This is the chest of a table-top robot, and the electronics hang on it. Sizes are from the middle of the plate, x sideways and z up.

- Side walls: inner faces at x ±40.5. The plate covers the front edges of roof and floor, whose outer faces are at z ±52.5.
- Corner blocks behind: x ±36, z ±36, each with a 5 mm spigot, 1 high, round a 2.9 mm screw.
- Controller behind, 3 mm off the plate: M3 screws at x ±18, z 0 and 36. It reaches from z 41 down to z −49.5, and pupils push plugs onto it at z −15.
- Display in front, 3 mm off, on the upper two of those screws. Its connector, 11.9 wide and 4.8 deep, spans z 33 to 42.4 and points at the plate; its cable goes inside.
- Neck servo behind, hung from the roof: its case spans x ±6.1, comes within 7.8 mm of the plate and reaches down to z 31.6.
- A spare micro servo, case 22.8 × 12.2, should fit upright at z 32, with M2 lug holes 27.8 apart.
- Accessories: M3 on a 6 mm grid.

5,000 a year, used indoors.

One opening can do two jobs here. The display's connector is 4.8 mm deep and has only 3 mm behind its board, so it must reach into the plate. The spare servo needs a 23.3 × 12.7 mm window at the same place, and the 11.9 mm connector fits that width. The cable passes through it too. The spare servo goes in only with both boards and the neck servo out: its case reaches about 18 mm behind the plate and up to z 43.4, but the controller is 3 mm behind the plate up to z 41, and the neck servo 7.8 mm behind it from z 31.6 up.

The plate is moulded in ABS, 2.5 mm thick and 80.8 mm wide, which leaves 0.1 mm at each side wall. Pockets 5.2 mm wide and 1 mm deep take the corner spigots and square the box.

The controller's lower end hangs well below its last screws, so pushing a plug would bend the board. Two ribs, 3 mm high, fill the gap behind it. They stand at x ±12, between two columns of holes. The 27 spare holes are 3.4 mm and lie on the 6 mm grid, as do the controller's four. There are none at x ±6, z 0: soldered pins stand 1.4 mm out of the controller there, so an M3 nut, 2.4 mm high, has only 1.6 mm and would short them. The rim is rounded 0.6 mm for pupils' hands.

The model, in OpenSCAD:

```openscad
// Front plate, drawn lying flat: x is the brief's x, y is its z, and the inner face is on z = 0 with the outer one above it.

$fn = 48;

GRID = 6;
PLATE_T = 2.5;  // thickness of this plate
EDGE_R = 0.6;  // round on the rim of every plate
M3_HOLE = 3.4;
M2_HOLE = 2.2;
SIDES = [1, -1];  // left, right
SERVO_L = 22.8;
SERVO_W = 12.2;
SERVO_NEAR = 6.1;  // output's axis to the end where the lead leaves
SERVO_MID = SERVO_NEAR - SERVO_L / 2;
LUG_PITCH = 27.8;
LUG_HOLES = [SERVO_MID - LUG_PITCH / 2, SERVO_MID + LUG_PITCH / 2];
WINDOW_L = SERVO_L + 0.5;
WINDOW_W = SERVO_W + 0.5;
TORSO_W = 86;
TORSO_H = 105;
TORSO_Z = 130;  // the plate's middle, above the table like CHEST_WINDOW_Z, BOARD_RIB_Z and CONTROLLER_Z
ROOM_X = TORSO_W / 2 - PLATE_T;
SEAM = 0.1;
WALL_CORNER_R = 4;
CORNER_X = 6 * GRID;
WALL_SCREW_Z = 6 * GRID;
// [row, columns], on the grid; none at row 0, column 1, where a nut would short the controller's pins
FRONT_HOLES = [
    [-8, [1, 3]],
    [-6, [0, 1, 3]],
    [-4, [6]],
    [-1, [0, 1, 6]],
    [0, [0]],
    [1, [6]],
    [4, [6]],
    [7, [4]],
    [8, [1, 4]],
];
CHEST_WINDOW_Z = 162;  // spare servo window behind the LED board
// behind the front plate, under the controller's lower end
BOARD_RIB_X = 12;
BOARD_RIB_Z = 97;
BOARD_RIB_L = 26;
BOARD_RIB_T = 1.4;
SPIGOT_D = 5;
SPIGOT_H = 1;
SPIGOT_PLAY = 0.2;
SPACER_L = 3;
BOARD_SCREW_PITCH = 6 * GRID;
CONTROLLER_Z = TORSO_Z + BOARD_SCREW_PITCH / 2;
EPS = 0.01;

function four(x, y) = [for (sx = SIDES, sy = SIDES) [sx * x, sy * y]];

function grid_points(rows) = [
    for (row = rows, column = row[1], s = column == 0 ? [1] : SIDES)
        [s * column * GRID, row[0] * GRID]
];

// A plate with both edges of its outline rounded.
module rounded_plate(w, h) {
    hull()
        for (p = four(w / 2 - WALL_CORNER_R, h / 2 - WALL_CORNER_R), z = [EDGE_R, PLATE_T - EDGE_R])
            translate([p[0], p[1], z])
                rotate_extrude()
                    translate([WALL_CORNER_R - EDGE_R, 0])
                        circle(EDGE_R, $fn = 24);
}

module holes(d, points) {
    for (p = points)
        translate(p)
            circle(d = d);
}

// Window and lug holes for a micro servo whose output stands at `at`.
module servo_window(at, lead_angle) {
    translate(at)
        rotate(lead_angle) {
            translate([SERVO_MID, 0])
                square([WINDOW_L, WINDOW_W], center = true);
            holes(M2_HOLE, [for (x = LUG_HOLES) [x, 0]]);
        }
}

difference() {
    rounded_plate(2 * (ROOM_X - SEAM), TORSO_H);

    translate([0, 0, -EPS])
        linear_extrude(PLATE_T + 2 * EPS) {
            holes(M3_HOLE, four(CORNER_X, WALL_SCREW_Z));
            holes(M3_HOLE, grid_points(FRONT_HOLES));
            translate([0, CONTROLLER_Z - TORSO_Z])
                holes(M3_HOLE, four(BOARD_SCREW_PITCH / 2, BOARD_SCREW_PITCH / 2));
            servo_window([0, CHEST_WINDOW_Z - TORSO_Z - SERVO_MID], 90);
        }

    // The four corner screws each sit in a pocket for their block's spigot.
    translate([0, 0, -EPS])
        linear_extrude(SPIGOT_H + EPS)
            holes(SPIGOT_D + SPIGOT_PLAY, four(CORNER_X, WALL_SCREW_Z));
}

for (s = SIDES)
    translate([s * BOARD_RIB_X - BOARD_RIB_T / 2, BOARD_RIB_Z - TORSO_Z - BOARD_RIB_L / 2, -SPACER_L])
        cube([BOARD_RIB_T, BOARD_RIB_L, SPACER_L + EPS]);
```
